Output shaft of a mobile robot's wheel drive, 200 a year. It joins the last gear to the wheel. Positions run along the axis in mm from the gear case's split, outward positive.

- Ball bearing 15 × 32 × 9, from -9 to 0; inner ring 20.4 outside.
- Gear, bore 21, from 10 to 25, with a 6 × 6 × 14 key.
- Ball bearing 20 × 42 × 12, from 25 to 37.
- Seal for a 20 mm shaft, from 38 to 45.
- Hardened support ring 17 × 24 × 1.5, from 48.5 to 50, against the aluminium wheel hub.
- Hub, bore 17, from 50 to 86, with a 5 × 5 × 32 key. An M6 screw and washer draw it on from outside.
- Tyre's middle at 72, radius 100. Loads: 710 N upward over a sill, 140 N sideways at the ground, 26 N m peak torque.
- 172 rpm, greased inside.

Everything fits over this shaft from its two ends, so the diameters step down both ways from a 24 mm collar at 1 to 10 mm. The gear is pressed against the collar on a 21.02 mm seat, and the larger bearing follows on 20.01 mm. The same 20.01 mm diameter runs on under the seal. The small bearing sits on 15.01 mm against a 19 mm shoulder, which stays below its inner ring.

The weakest section is the start of the hub's keyway, at 51.5 mm. The moment there is 710 × 20.5 + 140 × 100 = 28,600 N mm, which gives about 72 MPa in bending, and the torque adds 30 MPa of shear. 42CrMo4 leaves ample room for the keyway's notch effect.

The hub seat is 16.98 mm, so the wheel slides off for service. The shaft ends at 85.5 mm, 0.5 mm short of the hub's face, so the M6 screw clamps the hub. It is turned, keyed and tapped, then its seats and seal track are ground.

The part in build123d (millimetres):

```python
"""Wheel shaft."""

from build123d import *

WHEEL_W = 50
TRACK = 400
SPLIT_Y = 128
RIM_D = 100
RIM_FLANGE = 116
RIM_SPIGOT = 72
WHEEL_AT = TRACK / 2 - WHEEL_W / 2 - SPLIT_Y
CASE_ROOM = 25
HUB_THREAD = 16
HUB_RING = (24, 17, 1.5)
HUB = [(RIM_FLANGE, 3, 7), (RIM_D, 7, 43), (RIM_SPIGOT, 43, 46)]
HUB_BORE = [(17, 3, 39), (34, 39, 46)]
HUB_SHOULDER, HUB_END = WHEEL_AT + HUB[0][1] - HUB_RING[2], WHEEL_AT + HUB_BORE[0][2]
WHEEL_SHAFT = [(15.01, -9, 0), (19, 0, 1), (24, 1, 10), (21.02, 10, 24.5), (20.01, 24.5, HUB_SHOULDER), (16.98, HUB_SHOULDER, HUB_END - 0.5)]
SLOW_BORE = [(21, 10, CASE_ROOM)]
WHEEL_KEY = (5, 32, 3, WHEEL_AT + 20.5)
GEAR_KEY = (6, 14, 3.5, 17.3)


def facing(point, way, across=None):
    """The place at point whose z points along way."""
    return Location(Plane(origin=point, x_dir=across, z_dir=way))


def drilled(places, d, depth, point=True):
    """Drilled holes that go down from each place."""
    with BuildPart() as hole:
        with BuildSketch(Plane.XZ):
            Polygon((0, 1), (d / 2, 1), (d / 2, -depth), (0, -depth - 0.3 * d * point), align=None)
        revolve()
    return [at * hole.part for at in places]


def tapped(places, d, depth):
    """Blind threads, with the tap drill three pitches deeper."""
    pitch = {3: 0.5, 4: 0.7, 5: 0.8, 6: 1}[d]
    hole = drilled([Location()], d, depth, False)[0] + drilled([Location()], d - pitch, depth + 3 * pitch)[0]
    return [at * hole for at in places]


def contour(steps, way=1, edge=0.4):
    """Radius and z along the steps of a shaft (way 1) or a bore (-1), with a lead-in at every end."""
    points = []
    for k, (d, low, high) in enumerate(steps):
        lead = []
        for j in (k - 1, k + 1):
            rise = way * (d - steps[j][0]) / 2 if 0 <= j < len(steps) else d
            lead.append(min(edge, rise / 2, (high - low) / 3) if rise > 0 else 0)
        r = d / 2
        points += [(r - way * lead[0], low)] * bool(lead[0]) + [(r, low + lead[0]), (r, high - lead[1])] + [(r - way * lead[1], high)] * bool(lead[1])
    return points


def turned(outside, bore=None):
    inside = contour(bore, -1) if bore else [(0, outside[0][1]), (0, outside[-1][2])]
    with BuildPart() as part:
        with BuildSketch(Plane.XZ):
            Polygon(*contour(outside), *inside[::-1], align=None)
        revolve()
    return part.part


def key_place(key, d):
    """The bottom of a shaft's keyway, which faces +x."""
    return facing((d / 2 - key[2], 0, key[3]), (1, 0, 0), (0, 0, 1))


def parallel_key(key):
    with BuildPart() as piece:
        with BuildSketch():
            SlotOverall(key[1], key[0])
        extrude(amount=key[0])
    return piece.part


SHAFT_KEYS = [(GEAR_KEY, SLOW_BORE[0][0]), (WHEEL_KEY, HUB_BORE[0][0])]

with BuildPart() as shaft:
    add(turned(WHEEL_SHAFT))
    add([key_place(key, d) * parallel_key(key) for key, d in SHAFT_KEYS], mode=Mode.SUBTRACT)
    add(tapped([Pos(0, 0, WHEEL_SHAFT[-1][2])], 6, HUB_THREAD), mode=Mode.SUBTRACT)

result = shaft.part
```
